This sheet closes the top of a robot's steel deck frame and spreads the load. Datum: deck centre, y rearward, mm.

- Welded to steel rails 40 wide at x=±210 and cross tubes 40 wide at y=-280, -140, 0, 140, 280.
- Load: 1472 N in a 600 x 400 crate.
- A plastic rim lies over it like a lid: inside 540 x 850, its inner top edge rounded R4. M4 screws from above hold it at (±246,-310), (±246,0) and (±246,330).
- The rim's finger hollow dips through the sheet's level at the rear, 88 wide, forward to y=400.
- Post screws with 16 mm washers pass at (±210,-280), (±210,140), (±210,280).
- Mast: M8 at (±68,-400±10), a cable with its plug through 22 at (0,-400). Mast cover: M4 at (±134,-398).
- Mast foot: 8 mm steel, welded between the rails right under this sheet, 380 wide, from y=-300 to the front. It carries the mast, and the mast cover's screws have their threads in it.
- 500 a year.

Between the cross tubes the free fields are only 100 mm wide, so a thin sheet is enough. The crate presses with 1472 / (600 × 400) = 0.006 MPa. Across a 100 mm field held at both sides, 1.5 mm steel then bends with about 14 MPa. Behind the last tube it stands out by 120 mm, and as a cantilever it sees about 118 MPa there, half of what S235 bears. S235 is used because it is welded to the steel frame and coated with it.

The outline is laser cut to about 531 x 840. That is 4.5 mm inside the rim all round, just enough to clear the R4 rounding in its edge, so the rim lies flat on the sheet. A cut-out 100 wide, reaching forward to y=394, makes room for the finger hollow.

Holes of 18 mm pass the post screws with their washers. At the rim screws, 1.5 mm would hold only two turns of an M4 thread, so the holes are 5.4 mm and take press-in nuts.

CAD program (build123d, mm):

```python
"""Deck plate."""

import math
from build123d import *

HALF_W, HALF_L = 285, 440
BOW_R, CORNER_R = 1300, 72
BOW_FLAT = 6  # straight between bow and corner
BOW_ANGLE = math.asin((HALF_W - CORNER_R) / math.hypot(BOW_R - CORNER_R, BOW_FLAT)) - math.atan2(BOW_FLAT, BOW_R - CORNER_R)
CORNER_Y = HALF_L - BOW_R + (BOW_R - CORNER_R) * math.cos(BOW_ANGLE) - BOW_FLAT * math.sin(BOW_ANGLE)
SIDES = (1, -1)
RIM_INSET = 12
GRIP_W = 80
GRIP_IN = 24
FOOT_COVER_SCREWS = [(s * 134, -398) for s in SIDES]
MAST_Y = -400
MAST_PORTS = [(sx * 68, sy * 10) for sx in SIDES for sy in SIDES]
LOOM_D = 22
TRACK_X, POST_YS = 210, (-280, 140, 280)  # posts and deck rails stand in one line on each side
POSTS = [(s * TRACK_X, y) for y in POST_YS for s in SIDES]
DECK_PLATE_T = 1.5
DECK_PLATE_INSET = 19.5
RIM_SCREWS = [(s * 246, y) for s in SIDES for y in (-310, 0, 330)]
POST_ACCESS_D = 18
CLEAR = {3: 3.4, 4: 4.5, 5: 5.5, 6: 6.6, 8: 9}
CLINCH = {4: (5.4, 7.9, 2), 5: (6.4, 8.7, 2)}


def plan(inset):
    """The robot's outline from above, drawn in by inset all round."""
    bow, corner = BOW_R - inset, CORNER_R - inset
    bow_x, bow_y = bow * math.sin(BOW_ANGLE), HALF_L - BOW_R + bow * math.cos(BOW_ANGLE)
    flat_x, flat_y = bow_x + BOW_FLAT * math.cos(BOW_ANGLE), bow_y - BOW_FLAT * math.sin(BOW_ANGLE)
    side = HALF_W - inset
    with BuildSketch() as outline:
        with BuildLine():
            for sy in SIDES:
                ThreePointArc((-bow_x, sy * bow_y), (0, sy * (HALF_L - inset)), (bow_x, sy * bow_y))
                Line((sy * side, -CORNER_Y), (sy * side, CORNER_Y))
                for sx in SIDES:
                    Line((sx * bow_x, sy * bow_y), (sx * flat_x, sy * flat_y))
                    RadiusArc((sx * flat_x, sy * flat_y), (sx * side, sy * CORNER_Y), sx * sy * corner)
        make_face()
    return outline.sketch


def holes(points, d):
    """Round holes in the sketch that is being drawn."""
    with Locations(*points):
        Circle(d / 2, mode=Mode.SUBTRACT)


def around(origin, points):
    return [(origin[0] + x, origin[1] + y) for x, y in points]


def mast_foot_holes():
    """The mast's bolts and its loom, in the sketch that is being drawn."""
    holes(around((0, MAST_Y), MAST_PORTS), CLEAR[8])
    holes([(0, MAST_Y)], LOOM_D)


with BuildPart() as plate:
    with BuildSketch():
        add(plan(DECK_PLATE_INSET))
        with Locations((0, HALF_L - RIM_INSET)):
            RectangleRounded(GRIP_W + 20, 2 * GRIP_IN + 20, 20, mode=Mode.SUBTRACT)
        mast_foot_holes()
        holes(FOOT_COVER_SCREWS, CLEAR[4])
        holes(POSTS, POST_ACCESS_D)
        holes(RIM_SCREWS, CLINCH[4][0])
    extrude(amount=DECK_PLATE_T, dir=(0, 0, 1))

result = plate.part
```
